Each wheel of a small robot has free rollers round its rim. This part is the roller's rigid middle: it turns on a fixed pin and carries the soft tread.

Datum: the roller's middle.
- Pin: zinc-plated steel, 2 mm, running dry.
- Tread: a thermoplastic elastomer moulded over this part afterwards, 24 mm long, 11 mm across in the middle and 8.6 mm at the ends. It won't bond by itself and must not creep along.
- ABS walls at 12.6 mm either side. The roller is pushed against them whenever the wheel drives, and the tread must never rub there.
- Radial load 1 to 2.3 N in use, 15 N when someone leans on the robot.
- Friction must be as low as possible, as it takes drive power directly.
- Dusty indoor floors.
- 144,000 a year.

Friction decides this part. Acetal runs dry on plated steel and against ABS, so the core is its own bearing. At 144,000 a year it is moulded in a multi-cavity tool.

The core is 24.8 mm long, which leaves 0.2 mm of play at each wall. Its last 0.4 mm at each end is a boss only 3.6 mm across. The boss takes the thrust at a small radius, where it brakes least, and keeps the tread's end 0.4 mm off the wall.

The bore is 2.2 mm and straight for 14 mm in the middle, which gives 15 / (2 × 14) = 0.5 MPa with the load in the middle, and more as it nears an end. It opens slightly toward both ends, so two core pins can draw out.

Outside, the body tapers from 6 mm. A collar 7 mm across and 2 mm wide sits in the middle; the tread closes over it and can't slide along. The mould also parts there.

The model, in FreeCAD:

```python
"""Roller core."""

import math

import FreeCAD as App
import Part
from FreeCAD import Vector

CORE_DRAFT = 0.6
LEAD_IN = 0.3
ROLLER_LENGTH = 24
CORE_D = 6
CORE_LENGTH = 24.8
CORE_BOSS_D = 3.6  # takes the end thrust
CORE_COLLAR = (7, 2)  # keys the tread
CORE_BORE = 2.2
CORE_LAND = 14  # the straight part of the bore
PIN_CHAMFER = 0.2


def tan(degrees):
    return math.tan(math.radians(degrees))


def turned(points):
    profile = [Vector(x, 0, z) for x, z in points]
    face = Part.Face(Part.makePolygon(profile + profile[:1]))
    return face.revolve(Vector(0, 0, 0), Vector(0, 0, 1), 360)


def core_outline():
    """The core's outside: a collar in the middle, a taper under the tread, and a thrust boss at each end."""
    r, half = CORE_COLLAR[0] / 2, CORE_COLLAR[1] / 2
    end = CORE_D / 2 - ROLLER_LENGTH / 2 * tan(CORE_DRAFT)
    side = [(r, half), (CORE_D / 2, half + r - CORE_D / 2), (end, ROLLER_LENGTH / 2), (CORE_BOSS_D / 2, ROLLER_LENGTH / 2), (CORE_BOSS_D / 2, CORE_LENGTH / 2)]
    return [*((x, -z) for x, z in side[::-1]), *side]


def core_bore():
    """Straight in the middle, drafted and chamfered toward both ends."""
    r, end = CORE_BORE / 2, CORE_LENGTH / 2
    side = [(r, CORE_LAND / 2), (r + (end - CORE_LAND / 2) * tan(CORE_DRAFT), end - LEAD_IN), (r + PIN_CHAMFER, end)]
    return [*((x, -z) for x, z in side[::-1]), *side]


core = turned([*core_outline(), *core_bore()[::-1]])

result = core
Part.show(result)
```
